An engraver's arm carries a stepper that hangs below it, and this cup covers the motor's lower part. Datum: x outward from the arm housing's seam; y and z from the belt's centre line.

- Housing above: lower edge at z −30, x 0 to 52, y ±22.
- Motor: 35 square about x 30, y 0, from z −17 down to −51. It can be shifted 1 mm either way along x for belt tension.
- Motor bracket: underside at z −17, M3 threads at (6.5, ±13), to be reached from below.
- The table is at z −74, and the cup travels over it.
- The motor runs warm and needs air.
- The cup is taken off with a hand tool to reach the motor.
- 4,000 a year.

The only threads are 13 mm above the cup's rim, so two hollow posts stand up out of it and meet the bracket. They are 8.4 mm across above the rim and slightly wider below it, and clear the motor by at least 0.5 mm when it is shifted fully toward them. Screw heads sink into 6.2 mm wells from below and bear on a 2 mm floor right under the bracket, so short M3 screws are enough and the cup itself isn't squeezed.

I mould it in ABS with 2 mm walls and 1° of draft, drawn straight down, with pins in the tool for the wells. The bottom lies at z −55. That leaves 2 mm under the motor and 19 mm above the table.

For cooling, six slots of 26 x 2 mm open the bottom below the motor. They are narrow enough to keep fingers and offcuts out. The lower edges are bevelled.

The part in FreeCAD (millimetres):

```python
"""Motor cup."""

import math
import FreeCAD as App
import Part
from FreeCAD import Vector

WALL = 2
DRAFT = 1
LEAST_DRAFT = 0.5
BEVEL = 2.5  # chamfer round the housings
RIB = 1.2
WELL_D, WELL_FLOOR = 6.2, 2  # sunk screw seats
M3_CLEAR = 3.4
ROOT_SEAM = 54
ROOT_BOX = (-22, 22, -30, 21)
ROOT_L = 52
X_MOTOR = 84
X_MOTOR_FACE = -17
CUP_BOTTOM, CUP_SCREWS = -55, [(6.5, -13), (6.5, 13)]


def inset(box, by):
    return box[0] + by, box[1] - by, box[2] + by, box[3] - by


def rect(box, z):
    return [Vector(box[0], box[2], z), Vector(box[1], box[2], z), Vector(box[1], box[3], z), Vector(box[0], box[3], z)]


def stack(rings):
    """A solid with flat sides through polygons that lie one above the other."""
    faces = [Part.Face(Part.makePolygon(ring + ring[:1])) for ring in (rings[0], rings[-1])]
    for a, b in zip(rings, rings[1:]):
        for i in range(len(a)):
            faces.append(Part.Face(Part.makePolygon([a[i - 1], a[i], b[i], b[i - 1], a[i - 1]])))
    solid = Part.Solid(Part.Shell(faces))
    if solid.Volume < 0:
        solid.reverse()
    return solid


def post(at, d, start, end, draft):
    """A pin that narrows toward the end, or widens if the draft is negative."""
    length = abs(end - start)
    end_r = d / 2 - length * math.tan(math.radians(draft))
    return Part.makeCone(d / 2, end_r, length, Vector(at[0], at[1], start), Vector(0, 0, math.copysign(1, end - start)))


def well(at, wall_x, seat, root):
    """The tube round a sunk screw, from the face that it bears on back to the shell."""
    tube = post(at, WELL_D + 2 * RIB, seat, root, -LEAST_DRAFT)
    # The strip from a screw to the wall beside it.
    box = (wall_x, at[0], at[1] - WELL_D / 2, at[1] + WELL_D / 2)
    grow = abs(root - seat) * math.tan(math.radians(LEAST_DRAFT))
    tie = stack([rect(inset(box, -grow), root), rect(box, seat)])
    return tube.fuse(tie).removeSplitter()


def well_bore(at, seat, mouth, floor=WELL_FLOOR):
    bore = post(at, WELL_D, seat + math.copysign(floor, mouth - seat), mouth, -LEAST_DRAFT)
    clear = Part.makeCylinder(M3_CLEAR / 2, abs(mouth - seat), Vector(at[0], at[1], min(seat, mouth)))
    return bore.fuse(clear)


def bevel_at(depth):
    """The housings' chamfer, that far under the skin."""
    return BEVEL - depth * (2 - math.sqrt(2))


def cup_plan(depth, z):
    """The cup's outline, that far under the skin, with its two outer corners chamfered."""
    x0, x1, y0, y1 = inset((0, ROOT_L, *ROOT_BOX[:2]), depth)
    b = bevel_at(depth)
    return [
        Vector(x0, y0, z),
        Vector(x1 - b, y0, z),
        Vector(x1, y0 + b, z),
        Vector(x1, y1 - b, z),
        Vector(x1 - b, y1, z),
        Vector(x0, y1, z),
    ]


def cup_skin(depth=0):
    top, bottom = ROOT_BOX[2], CUP_BOTTOM + depth
    draft = math.radians(DRAFT)
    foot = depth + (top - bottom) * math.tan(draft)
    b = bevel_at(depth)  # measured along the wall and along the floor
    return stack([
        cup_plan(foot + b, bottom),
        cup_plan(foot - b * math.sin(draft), bottom + b * math.cos(draft)),
        cup_plan(depth, top),
    ])


def slot(x, length, width, z, height):
    """A slot along Y with round ends."""
    r = width / 2
    y = length / 2 - r
    a, b = Vector(x + r, -y, z), Vector(x + r, y, z)
    c, d = Vector(x - r, y, z), Vector(x - r, -y, z)
    wire = Part.Wire([
        Part.LineSegment(a, b).toShape(),
        Part.Arc(b, Vector(x, y + r, z), c).toShape(),
        Part.LineSegment(c, d).toShape(),
        Part.Arc(d, Vector(x, -y - r, z), a).toShape(),
    ])
    return Part.Face(wire).extrude(Vector(0, 0, height))


cup = cup_skin().cut(cup_skin(WALL))
for at in CUP_SCREWS:
    cup = cup.fuse(well(at, 1.4, ROOT_BOX[2], CUP_BOTTOM).common(cup_skin(1.1))).removeSplitter()
    cup = cup.fuse(post(at, WELL_D + 2 * RIB - 0.2, ROOT_BOX[2], X_MOTOR_FACE, LEAST_DRAFT)).removeSplitter()
    cup = cup.cut(well_bore(at, X_MOTOR_FACE, CUP_BOTTOM))
for i in range(6):
    cup = cup.cut(slot(X_MOTOR - ROOT_SEAM + 5 * (i - 2.5), 26, 2, CUP_BOTTOM, WALL))

result = cup.removeSplitter()
Part.show(result)
```
